- Slides under a 2 mm paper bed that slopes at 50°, and sets where sheets stop for stapling and for folding.
- Datum: the staple line on the bed; u down the slope, y from the middle.
- Gate: a 2 mm plate that moves up and down, its face anywhere from u = 148 to 215. Its prongs, at y = ±50, need backing.
- Two fold stops at y = ±50 act 120 mm beyond the gate's face; their M4 screws sit 88 and 104 mm beyond it.
- It hangs on two 11.9 mm bushes at (208, 29) and (250, -29).
- An M5 thumb screw above the bed clamps it, at y = -172 and 326 mm uphill of the gate. Under its head lies a 2 mm pointer, whose 4.8 x 2 mm tab reaches down through the bed into the carriage, 13 mm downhill of the screw.
- Solenoid for the gate: fixing face 14 mm beyond the gate's face, centre 74 mm below the bed; two M4 screws 20 mm apart.
- Load: a 160 g set arriving at up to about 2 m/s.
- Dry room, paper dust; 300 a year.

Both stops must move as one, so they share one plate. I take 4 mm S235, laser-cut, bent and zinc plated. That thickness gives an M5 thread five turns, so knob and stops screw straight into the plate.

Two slots, 12.15 mm wide with 67 mm of run, ride on the bushes and end the travel at both limits. The bushes are 42 mm apart along the slope, which keeps the plate square. The 0.25 mm of play still allows 0.3° until the knob is tight.

Two shoulders stand 0.1 mm behind the gate, so the set's knock goes into the plate and not into the solenoid's plunger. A tab bent down carries the solenoid.

A 20 mm wide arm runs uphill along one side to the thumb screw, so the operator never reaches under the bed. With the solenoid the carriage weighs about 1 kg and pulls downhill with 7.5 N, which one M5 screw holds by friction. A set's knock is far greater: 0.16 kg at 2 m/s is 0.32 N s, a mean of 64 N if the paper takes 5 ms to stop. Tightened by hand to 0.5 N m, the screw presses with about 500 N, and the bed's two faces hold some 150 N at a friction of 0.15. How fast a set really stops is not measured, so mark the carriage's place on the first machine and see that it does not creep.

The model, in CadQuery:

```python
"""Stop carriage. Hangs under the bed, whose upper face is z = 0. The gate's face is x = 0, and two shoulders back the gate. The long arm reaches uphill to the thumb screw."""

import math

import cadquery as cq

SHEET = 2
PLATE = 4
M3 = 3
M4 = 4
M5 = 5
M6 = 6
M12 = 12
CLEAR = {M3: 3.4, M4: 4.5, M5: 5.5, M6: 6.4, M12: 12.3}
SIDES = (1, -1)
FOLD = 120
PIVOT_D = 12
GATE_RANGE = (148, 215)
GATE_PLAY = 0.1
FINGER_Y, FINGER_W, HANGERS = 50, 12, [(208, 29), (250, -29)]  # staggered hangers keep the stops square
FINGER_FIX = (88, 104)
FOLD_TRIM = 2
SOLENOID = (26, 30, 40)
SOLENOID_W = -74
SOLENOID_FIX = (-10, 10)
TAB_U = 14
LENGTH_KNOB = (-326, -172)
LENGTH_ARM = 20
POINTER = (20, 28, SHEET)
POINTER_TAB = POINTER[0] / 2 + 1.5 * SHEET


def flange(body, at, length, out, up, t, height):
    """Adds a flange that leaves the edge at `at` along `out`, and bends toward `up` at a radius of t."""
    s = math.sqrt(0.5)
    leg = (
        cq.Workplane(cq.Plane(at, out, cq.Vector(*out).cross(cq.Vector(*up))))
        .moveTo(0, 0)
        .threePointArc((2 * t * s, 2 * t * (1 - s)), (2 * t, 2 * t))
        .lineTo(2 * t, height)
        .lineTo(t, height)
        .lineTo(t, 2 * t)
        .threePointArc((t * s, t * (2 - s)), (0, t))
        .close()
        .extrude(length / 2, both=True)
    )
    return body.union(leg)


start, (knob_u, knob_y), half = TAB_U + 2 * PLATE, LENGTH_KNOB, LENGTH_ARM / 2
bed_length = FOLD - SHEET - FOLD_TRIM - 1 - start
finger_length = start - SHEET - GATE_PLAY

carriage = (
    cq.Workplane("XY", origin=(0, 0, -SHEET))
    .polyline([(start + 10, 0), (start + 10, knob_y + half), (knob_u - 8, knob_y + half), (knob_u - 8, knob_y - half),
               (start + 35, knob_y - half), (start + 35, 0)])
    .close()
    .extrude(-PLATE)
    .edges("|Z")
    .fillet(4)
    .pushPoints([(start + bed_length / 2, 0)])
    .rect(bed_length, 2 * FINGER_Y + FINGER_W)
    .extrude(-PLATE)
    .pushPoints([(start - 41 / 2, y) for _, y in HANGERS])
    .rect(41, 22)
    .extrude(-PLATE)
    .pushPoints([(start - finger_length / 2, side * (FINGER_Y - FINGER_W / 2)) for side in SIDES])
    .rect(finger_length, 2 * FINGER_W)
    .extrude(-PLATE)
    .pushPoints([(u - sum(GATE_RANGE) / 2, y) for u, y in HANGERS])
    .slot2D(GATE_RANGE[1] - GATE_RANGE[0] + PIVOT_D + 0.15, PIVOT_D + 0.15)
    .cutBlind(-PLATE)
)
carriage = flange(carriage, (start, 0, -SHEET), SOLENOID[1], (-1, 0, 0), (0, 0, -1), PLATE, 18 - SOLENOID_W)
carriage = (
    carriage
    .pushPoints([LENGTH_KNOB])
    .hole(M5)
    .pushPoints([(knob_u + POINTER_TAB, knob_y)])
    .hole(CLEAR[M5])
    .pushPoints([(u, side * FINGER_Y) for u in FINGER_FIX for side in SIDES])
    .hole(M4)
)
solenoid_holes = (
    cq.Workplane("YZ")
    .pushPoints([(0, SOLENOID_W + w) for w in SOLENOID_FIX])
    .circle(CLEAR[M4] / 2)
    .extrude(start)
)

result = carriage.cut(solenoid_holes)
```
